On the hood of our toy bulldozer stands a dummy air cleaner, a small can on a stem. You design the can; the stem exists, in ABS.

Take the stem's axis and the lower edge of its plug as datum. The plug is 8.8 mm round there and 8.66 at its top, 7 mm higher, where its end rises another 0.3 in the middle. Its full round bands are 1.5 high at the bottom and at the top; between them it is pocketed. Below the plug the stem is 6 mm round. An exhaust pipe stands 17 mm to one side, so keep within 13 mm of the axis.

The can should look like a pressed steel canister with a lid and its catch. It must stay on under a 90 N pull. 100,000 a year.

What counts here is looks and a joint that no child can pull apart. ABS suits both: it moulds sharply, and solvent cement welds it to the ABS plug. The bore leaves 0.05 mm all round for the cement and narrows with the plug. Even if only the two full bands stick, 90 N / (π x 8.8 x 3) is 1.1 MPa.

The can is 12 mm wide at its foot and 15.8 high. Two grooves mark the lid, and they would lock the piece in a mould that opens along the axis. So the mould is split lengthwise, and a slide forms the inside from below. The catch, 2 mm wide, lies across the parting.

Above the plug the inside steps in and follows the outside, which keeps the wall between about 1.3 and 2 mm. A solid top would sink.

The model, in OpenSCAD:

```openscad
// Air cleaner.

$fn = 96;

eps = 0.01;
cleaner_plug = [8.8, 7];

catch_height = 14.6;
catch_radius = 0.6;
catch_draft = 2;

// The arc of radius r that rounds corner b, coming from a and going to c, counterclockwise.
function rounded(a, b, c, r, steps = 24) =
    let (
        come = atan2(b.y - a.y, b.x - a.x),
        go = atan2(c.y - b.y, c.x - b.x),
        middle = (come + go) / 2,
        centre = b + r / cos((go - come) / 2) * [-sin(middle), cos(middle)]
    )
    [for (k = [0 : steps])
        let (angle = come - 90 + (go - come) * k / steps)
        centre + r * [cos(angle), sin(angle)]];

// A section in (radius, z), revolved about z.
module turned(corners) {
    rotate_extrude() polygon(corners);
}

module can_body() {
    turned([
        [0, 0], [6, 0], [5.9, 8], [5.3, 8.4], [5.7, 8.8], [5.6, 10.4],
        [5.1, 10.8], [5.3, 11.2], [5.2, 12.8], [4.6, 13.4],
        each rounded([4.6, 13.4], [4.3, 15.6], [0, 15.8], 1.4),
        [0, 15.8]
    ]);
}

// the lid's catch
module lid_catch() {
    hull()
        for (x = [-6.6 + catch_radius, -3 - catch_radius], y = [-1 + catch_radius, 1 - catch_radius])
            translate([x, y, 0])
                cylinder(h = catch_height, r1 = catch_radius,
                         r2 = catch_radius - catch_height * tan(catch_draft));
}

module cleaner_room() {
    bore = cleaner_plug[0] / 2 + 0.05;
    deep = cleaner_plug[1];
    turned([
        [0, -eps], [bore, -eps], [bore, 0], [bore - 0.07, deep],
        [3.9, deep + 0.05], [3.7, 12], [2.7, 14.2], [0, 14.2]
    ]);
}

difference() {
    union() {
        can_body();
        lid_catch();
    }
    cleaner_room();
}
```
